The sealed hull of a rescue boat breathes through a membrane vent, because a bailer draws air out of it. Swimmers who hang on press the deck under water, so the vent must stand clear of the hatch.

Design the piece that holds it up:
- The hatch is a 3 mm ASA plate with a 34.5 mm hole.
- The vent has an M32 x 1.5 thread 10 mm long, seals with an O-ring on a flat face, and rises 16 mm above that face.
- That face must lie at least 60 mm above the hatch's top.
- The room above the hatch is a well in the boat's foam float, which keeps it dark. It is 91 mm high and reaches 28 mm from the hole's axis.
- 16 litres of air a minute pass through.
- The joint to the hatch must be watertight for good; the vent is replaced now and then.
- Sea water, sun, 200 a year.

The vent's face may lie between 60 and 91 - 16 = 75 mm above the hatch. I put it at 68 mm, which leaves 7 mm over the vent for air to come in.

The piece is round throughout, so it is turned from ABS tube in one chucking and parted off. ABS glues well to the ASA hatch. Years of sun would make it brittle, but none reaches it under the float. A 34.3 mm spigot fills the hatch's 3 mm thickness with 0.1 mm of glue round it, and a 38 mm foot, 3 mm high, seats on top and sets the height.

The head is 38 mm across and 15 mm high. Its M32 x 1.5 thread is 13 mm deep, so the vent's 10 mm goes home before the thread ends, and 3 mm of wall remains outside it. Between foot and head the stack is turned down to 34.3 mm, with a 1.9 mm wall round a 30.5 mm bore. That saves about 11 g, and the wide bore hardly resists the air.

The model, in build123d:

```python
"""Vent stack."""

from build123d import *

def half_section(*points):
    """A profile of (radius, z) points, to revolve about Z."""
    with BuildSketch(Plane.XZ) as profile:
        Polygon(*points, align=None)
    return profile.sketch


GLAND_PITCH = 1.5
VENT_THREAD = 10
HULL_VENT_D = 32
GLUE = 0.1
HATCH_T = 3
STACK_D, STACK_H, STACK_HOLE, STACK_FOOT, STACK_HEAD, STACK_LEAD = 38, 68, 34.5, 3, 15, 0.5
STACK_WAIST, STACK_BORE, STACK_THREAD = STACK_HOLE - 2 * GLUE, HULL_VENT_D - GLAND_PITCH, VENT_THREAD + 2 * GLAND_PITCH

bore, waist, outer, major, head = STACK_BORE / 2, STACK_WAIST / 2, STACK_D / 2, HULL_VENT_D / 2, STACK_H - STACK_HEAD
with BuildPart() as stack:
    revolve(half_section((bore, -HATCH_T), (waist - STACK_LEAD, -HATCH_T), (waist, STACK_LEAD - HATCH_T), (waist, 0), (outer, 0), (outer, STACK_FOOT), (waist, STACK_FOOT), (waist, head),
                         (outer, head), (outer, STACK_H), (major + STACK_LEAD, STACK_H), (major, STACK_H - STACK_LEAD), (major, STACK_H - STACK_THREAD), (bore, STACK_H - STACK_THREAD)), Axis.Z)

result = stack.part
```
